- Carries a robot arm's turning base: gear on top, belt drive underneath.
- Datum: the turning axis, with z = 0 on the underside. The gear's flange sits at z = 10.
- Gear: 65 mm body through the plate, eight M4 screws from below on a 94 mm circle, the first at 22.5° from x, and two M3 heads on that circle, at 45° and 225°, that set its angle.
- Belt and pulleys run from z = -0.5 down.
- Motor: 77 mm flange at x = -96, on a 5 mm plate flush with the underside. That plate spans x = -140 to -49.5, is 104 wide, and has M4 screws at x = -125 and -68, y = ±46.
- Feet: 40 mm square at x = -90 and 65, y = ±85. An M10 bolt comes up each, to z = 14. M4 screws hold the feet at (-76, 71), (79, 71), (-104, -71) and (51, -71).
- Housing on top: M4 screws from below at (-44, ±45). Inertial sensor below: M3 at (70, ±17).
- Load: 384 N m tilting at an emergency stop.
- 3 a year.

I mill it from 6061-T6 plate: underside, bore and outline first, then the top. It is 230 x 210 mm and 10 mm thick.

The stop pulls hardest when the arm points over a corner. The bolts stand 0.230 m apart across the corners, so one of them takes 384 / 0.230 = 1.67 kN. Ten millimetres of aluminium is a short thread for M10, so four bosses, 24 mm across and 5 high, lengthen it to 15. The bolt uses 14 of that.

The belt passes close below, so nothing may hang down in its way. The M4 heads under the gear sink into 5 mm deep counterbores. The motor's plate lies in a 5 mm recess with 0.2 mm play, and an 80 mm notch, open to the rear, lets the 77 mm flange through.

The 65 mm bore centres the gear. Two pockets, 6 mm wide and 3.5 deep, take its M3 heads and fix its angle.

The model, in OpenSCAD:

```openscad
/* Base plate, drawn at its height in the arm: the underside, the brief's z = 0, lies at z = 36 here. */

$fn = 96;
eps = 0.01;

CLEAR_4 = 4.5;
HEAD_3 = 5.5;
HEAD_4 = 7;
HEAD_PLAY = 0.5;
LEAD_IN = 0.4;

// the drive
PCD = 94;
SCREWS = 8;
UNIT_PCD = 94;
UNIT_M = 3;
STATOR_D = 60;

CAN_WALL = 2.5;
BELT_MOTOR_D = 77;
BELT_PLATE = 5;
SOLE_T = 16;
PLATE_X = [-140, 90];
PLATE_W = 210;
PLATE_T = 10;
PLATE_R = 12;
SPACER_H = 20;
PLATE_Z = SOLE_T + SPACER_H;
OBLONG_SCREWS = [[-44, -45], [-44, 45]];
// the base's motor comes out downward on this plate
MOTOR_PLATE_END = -49.5;
MOTOR_PLATE_W = 104;
MOTOR_PLATE_PLAY = 0.2;
MOTOR_NOTCH_END = -51.5;
MOTOR_PLATE_SCREWS = [for (x = [-125, -68], y = [-46, 46]) [x, y]];
BASE_BOLTS = [for (x = [-90, 65], y = [-85, 85]) [x, y]];  // they go in from inside the pedestal, so the arm comes off with its covers on
// a boss lengthens each thread, and a small screw keeps each spacer block on the plate
BOLT_BOSS_D = 24;
BOLT_BOSS_H = 5;
SPACER_SCREW = [14, -14];
IMU_X = 70;
IMU_SCREWS = 34;

PLATE_TOP = PLATE_Z + PLATE_T;
CAN_D = STATOR_D + 2 * CAN_WALL;

function circle_of(pcd, count, turn = 0) =
    [for (k = [0 : count - 1]) pcd / 2 * [cos(turn + 360 * k / count), sin(turn + 360 * k / count)]];

ties = circle_of(PCD, SCREWS, 180 / SCREWS);
unit_screws = circle_of(UNIT_PCD, 2, 360 / SCREWS);
spacer_screws = [for (at = BASE_BOLTS) at + sign(at[1]) * SPACER_SCREW];
imu_screws = [for (side = [-1, 1]) [IMU_X, side * IMU_SCREWS / 2]];

module rods(places, d, z, length) {
    for (at = places)
        translate([at[0], at[1], z]) cylinder(d = d, h = length);
}

module through_holes(places, d) {
    rods(places, d, PLATE_Z - eps, PLATE_T + BOLT_BOSS_H + 2 * eps);
}

// Rounded rectangle from x0 to x1, centred on the x axis.
module rounded_rectangle(x0, x1, w, r) {
    offset(r = r)
        translate([x0 + r, r - w / 2]) square([x1 - x0 - 2 * r, w - 2 * r]);
}

module motor_notch() {
    d = BELT_MOTOR_D + 3;
    hull()
        for (x = [MOTOR_NOTCH_END - PLATE_W + d / 2, MOTOR_NOTCH_END - d / 2])
            translate([x, 0]) circle(d = d, $fn = 192);
}

// A bore with a lead-in.
module seat(d) {
    translate([0, 0, PLATE_Z - eps])
        cylinder(d = d, h = PLATE_T + 2 * eps, $fn = 192);
    translate([0, 0, PLATE_TOP - 2 * LEAD_IN])
        cylinder(r1 = d / 2 - LEAD_IN, r2 = d / 2 + LEAD_IN + eps, h = 2 * LEAD_IN + eps, $fn = 192);
}

// The bore that pilots a drive's can, the holes of its tie screws, and the pockets in which the heads of its own two screws clock it.
module drive_seat() {
    pocket = UNIT_M + HEAD_PLAY;
    seat(CAN_D);
    through_holes(ties, CLEAR_4);
    rods(unit_screws, HEAD_3 + HEAD_PLAY, PLATE_TOP - pocket, pocket + eps);
}

difference() {
    union() {
        translate([0, 0, PLATE_Z])
            linear_extrude(PLATE_T)
                difference() {
                    rounded_rectangle(PLATE_X[0], PLATE_X[1], PLATE_W, PLATE_R);
                    motor_notch();
                }
        rods(BASE_BOLTS, BOLT_BOSS_D, PLATE_TOP - eps, BOLT_BOSS_H + eps);
    }
    translate([0, 0, PLATE_Z - eps])
        linear_extrude(BELT_PLATE + eps)
            rounded_rectangle(MOTOR_PLATE_END + MOTOR_PLATE_PLAY - PLATE_W, MOTOR_PLATE_END + MOTOR_PLATE_PLAY,
                              MOTOR_PLATE_W + 2 * MOTOR_PLATE_PLAY, PLATE_R);
    through_holes(BASE_BOLTS, 10);
    through_holes(spacer_screws, CLEAR_4);
    through_holes(MOTOR_PLATE_SCREWS, 4);
    through_holes(OBLONG_SCREWS, CLEAR_4);
    drive_seat();
    rods(ties, HEAD_4 + 1.5, PLATE_Z - eps, PLATE_T - BELT_PLATE + eps);  // the heads lie clear of the belt
    through_holes(imu_screws, 3);
}
```
